- Runs on a small motor's screw. Going up it works a lever that locks a pipette tip; going down it pushes an ejector arm.
- Datum: the lever pin's axis with the nut at rest. The screw's axis is 4 mm to the side of it.
- Screw: M3 x 0.5, hanging from above, its end 3.5 mm below the datum.
- Lever: a fork with a 6.2 mm gap, slotted for a 2 mm cross pin that the nut carries. The fork must also stop the nut turning.
- Ejector arm: its top is 10.5 mm below the datum. It ends 1 mm short of the screw's axis, on the side away from the pin. The nut must touch it after moving down 3 mm.
- Travel 1 mm up, 7 mm down. A fixed shelf lies 16.5 mm above the datum. Two M2 cap screw heads, 3.8 mm across, hang 2 mm below it, 5 mm to either side of the screw's axis, one toward the pin and one away from it.
- 15 N up, 16 N down.
- 240 a year.

Contact after 3 mm puts the underside 7.5 mm below the pin. I take the top to 11.5 mm above it, which at full lift leaves 4 mm to the shelf and 2 mm to the screw heads under it. The block is 19 mm high and 6 mm thick, so it has 0.2 mm of play in the fork and cannot turn.

In plan it is 10.5 mm long. It reaches 4 mm past the screw's axis to land on the ejector arm, and 2.5 mm past the pin on the other side.

Only the top 9 mm is tapped M3. Below that the hole opens to 3.4 mm, so the tap stays short and the screw's end runs free. At the lowest position 8 mm of thread is still engaged. The 2 mm cross hole is a press fit for the pin and leaves 1.3 mm of metal beside the screw's hole. Brass, milled from bar, slides well on the steel screw and fork.

CAD program (FreeCAD, mm):

```python
"""Lock nut, upright along z. The brief's datum, the lever pin's axis, runs along y at x = 38, z = 82.5; the screw's axis stands at x = 34, y = 0."""

import FreeCAD as App
import Part
from FreeCAD import Vector

CLEARANCE = {2: 2.4, 2.5: 2.9, 2.9: 3.4, 3: 3.4, 4: 4.5, 4.2: 4.8, 5: 5.5, 6: 6.6, 8: 9}  # ISO 273 medium

LOCK_RELEASE = 3  # lowered so far, the nut meets the ejector's arm; it then pushes the tip off with 16 N
BODY_T = 8.6
EJECTOR_H = (8.5, 72)
LEVER_H = 82.5
NUT_PIN_U = 38
LEVER_PIN = (2, 10)
FORK_GAP = 6.2
FORK_PLAY = 0.2
LOCK_NUT_H = (EJECTOR_H[1] + LOCK_RELEASE, 94)
LOCK_NUT_THREAD = 9
LOCK_U = 34
LOCK_MOTOR_SHAFT = (3, 25)


def make_lock_nut():  # the fork keeps it from turning
    low, high = LOCK_NUT_H
    length = NUT_PIN_U + 2.5 - (LOCK_U - 4)
    width = FORK_GAP - FORK_PLAY
    piece = Part.makeBox(length, width, high - low, Vector(LOCK_U - 4, -width / 2, low))
    upright = [e for e in piece.Edges if e.BoundBox.ZLength > (high - low) / 2]
    piece = piece.makeFillet(0.5, upright)

    screw = Part.makeCylinder(LOCK_MOTOR_SHAFT[0] / 2, high - low + 2, Vector(LOCK_U, 0, low - 1))
    clearance = Part.makeCylinder(CLEARANCE[3] / 2, high - LOCK_NUT_THREAD - low + 1, Vector(LOCK_U, 0, low - 1))
    pin = Part.makeCylinder(LEVER_PIN[0] / 2, BODY_T, Vector(NUT_PIN_U, -BODY_T / 2, LEVER_H), Vector(0, 1, 0))
    return piece.cut(screw).cut(clearance).cut(pin).removeSplitter()


result = make_lock_nut()
Part.show(result)
```
